Needed: the plate that closes a robot elbow's gear chamber and carries a motor. Datum, mm: shaft axis C and the chamber's face, y rearward, x right, z up.

- Chamber: M6 threads on 208 about C at −105, −55, −5, 45, 105°; on 140 about the motor at 105, 180, 255°. Dowels 6 at 75° and 218° on these circles.
- Front shaft on C: bearing 100 × 16 from y 0, with 0.4 float; then seal 70 × 85 × 7.
- Rear shaft on C: bearing 80 × 13, flush with the back.
- Motor, 13 kg, behind, x −135: pilot 110, four M8 on 145. Its 102 pinion, 45–67 from the flange, meets a wheel at y −26 to −6.
- Belt box behind, with two more 13 kg motors on it: M6 at x ±60, z 28, −72, −172; dowels 6 at (60, −22), (−60, −122).
- Tooth force 710 N; belt pull 760 N.
- Grease ahead, dry behind.
- 100 a year.

The pinion fixes the thickness. For its teeth to cover the wheel with 1 mm over on each side, the motor's face must stand 40 mm behind the chamber.

Those 40 mm also hold everything on the shaft axis. Front bearing and float take 16.4, the seal 7 and the rear bearing 13. The 3.6 mm left becomes a lip, bored 74, that backs both seal and rear bearing.

I mill it from 6061-T6 plate. The forces are under 1 kN, so stiffness is ample. Bearing seats and motor pilot lie in one piece, which keeps the 135 mm gear centre, and the dowels line it up with the chamber's own bearing. The 110 pilot is bored right through to let the pinion pass.

The outline wraps round chamber, motor and belt box. The M6 heads are sunk 7 mm into the back, clear of the belt box that lies on it.

The part in CadQuery (millimetres):

```python
"""Gear plate. The chamber's face, y 0 in the brief, lies at y = 1910 here."""

import math
import cadquery as cq


def polar(r, angle, centre=(0, 0)):
    return centre[0] + r * math.cos(math.radians(angle)), centre[1] + r * math.sin(math.radians(angle))


def ring(d, angles, centre=(0, 0)):
    """A bolt circle: holes at the angles listed."""
    return [polar(d / 2, angle, centre) for angle in angles]


def row(count, pitch, middle=0):
    return [middle + (k - (count - 1) / 2) * pitch for k in range(count)]


def grid(first, second):
    return [(u, v) for u in first for v in second]


LEAD_IN = 0.8  # at the mouth of each milled bore
FLOAT = 0.4  # one bearing of each pair has this much room behind it, and its outer ring slides
B6914 = (70, 100, 16)
B6911 = (55, 80, 13)
SEAL_70_SLIM = (70, 85, 7)
MOTOR_PILOT, MOTOR_CIRCLE = 110, 145
ELBOW_BACK = 1910
J4_MOTOR, J5_MOTOR = (-135, 0), (0, -144)
CHAMBER_SCREWS = [*ring(208, [-105, -55, -5, 45, 105]), *ring(140, [105, 180, 255], J4_MOTOR)]
CHAMBER_DOWELS = [*ring(208, [75]), *ring(140, [218], J4_MOTOR)]
PLATE_BACK = 1950
PLATE_DEPTH = PLATE_BACK - ELBOW_BACK
BOX_FOOT = J5_MOTOR[1] - 68
GEAR_PLATE = [(0, 0, 112), (J4_MOTOR[0] - 40, 40, 38), (J4_MOTOR[0] - 40, -40, 38), (-74, BOX_FOOT + 16, 16), (74, BOX_FOOT + 16, 16)]
BOX_SCREWS, BOX_DOWELS = grid(row(2, 120), row(3, 100, J5_MOTOR[1] / 2)), [(60, -22), (60 - 120, -122)]
J4_SEAL_MOUTH = ELBOW_BACK + B6914[2] + FLOAT


def wrap(plane, circles):
    """The outline of a band round circles (u, v, radius), listed anticlockwise."""
    pairs = list(zip(circles, [*circles[1:], circles[0]]))
    normals = [math.degrees(math.atan2(b[1] - a[1], b[0] - a[0]) - math.acos((a[2] - b[2]) / math.dist(a[:2], b[:2]))) for a, b in pairs]
    band = plane.moveTo(*polar(circles[0][2], normals[-1], circles[0]))
    for (a, b), before, after in zip(pairs, [normals[-1], *normals], normals):
        sweep = (after - before) % 360
        band = band.threePointArc(polar(a[2], before + sweep / 2, a), polar(a[2], before + sweep, a))
        if b is not circles[0]:
            band = band.lineTo(*polar(b[2], after, b))
    return band.close()


def turn(plane, corners):
    """Revolves corners (radius, height) about the workplane's y."""
    return plane.polyline(list(dict.fromkeys(corners))).close().revolve(360, (0, 0, 0), (0, 1, 0))


def drill(body, face, points, d, depth, first_drill, drilled_depth):
    """Blind holes in a face, with the first drill's point under the full diameter."""
    r, point = d / 2, first_drill / 2
    hole = turn(cq.Workplane("XZ"), [
        (0, 0), (r, 0), (r, -depth), (point, -depth), (point, -drilled_depth), (0, -drilled_depth - 0.6 * point),
    ]).val()
    return body.copyWorkplane(face).pushPoints(points).cutEach(lambda place: hole.moved(place), True)


def swapped(points):
    """Points (x, z) in the order of the ZX plane."""
    return [(z, x) for x, z in points]


front = cq.Workplane("XZ", origin=(0, ELBOW_BACK, 0))
back = cq.Workplane("ZX", origin=(0, PLATE_BACK, 0))

plate = wrap(front, GEAR_PLATE).extrude(-PLATE_DEPTH)

# Bearing and seal seats of the J4 shaft
r_front, r_seal, r_back = B6914[1] / 2, SEAL_70_SLIM[1] / 2, B6911[1] / 2
seal_floor, back_floor = J4_SEAL_MOUTH + SEAL_70_SLIM[2], PLATE_BACK - B6911[2]
plate = plate.cut(turn(cq.Workplane("XY"), [
    (0, ELBOW_BACK), (r_front + LEAD_IN, ELBOW_BACK), (r_front, ELBOW_BACK + LEAD_IN), (r_front, J4_SEAL_MOUTH),
    (r_seal + LEAD_IN, J4_SEAL_MOUTH), (r_seal, J4_SEAL_MOUTH + LEAD_IN), (r_seal, seal_floor),
    (37, seal_floor), (37, back_floor),
    (r_back, back_floor), (r_back, PLATE_BACK - LEAD_IN), (r_back + LEAD_IN, PLATE_BACK), (0, PLATE_BACK),
]))

# Pilot bore of the J4 motor
r_pilot = MOTOR_PILOT / 2
plate = plate.cut(turn(cq.Workplane("XY", origin=(J4_MOTOR[0], 0, J4_MOTOR[1])), [
    (0, ELBOW_BACK - 1), (r_pilot, ELBOW_BACK - 1), (r_pilot, PLATE_BACK - LEAD_IN), (r_pilot + LEAD_IN, PLATE_BACK), (0, PLATE_BACK),
]))

# M6 screws to the chamber, counterbored
plate = plate.copyWorkplane(back).pushPoints(swapped(CHAMBER_SCREWS)).cboreHole(6.6, 11, 7)

# Tapped holes: a blind thread has two pitches of drilled hole under it
plate = drill(plate, back, swapped(BOX_SCREWS), 6, 16, 5, 18)
plate = drill(plate, back, swapped(ring(MOTOR_CIRCLE, [45, 135, 225, 315], J4_MOTOR)), 8, 18, 6.8, 20.5)

# Reamed dowel holes
plate = drill(plate, front, CHAMBER_DOWELS, 6, 9, 5.8, 9)
plate = drill(plate, back, swapped(BOX_DOWELS), 6, 8, 5.8, 8)

result = plate
```
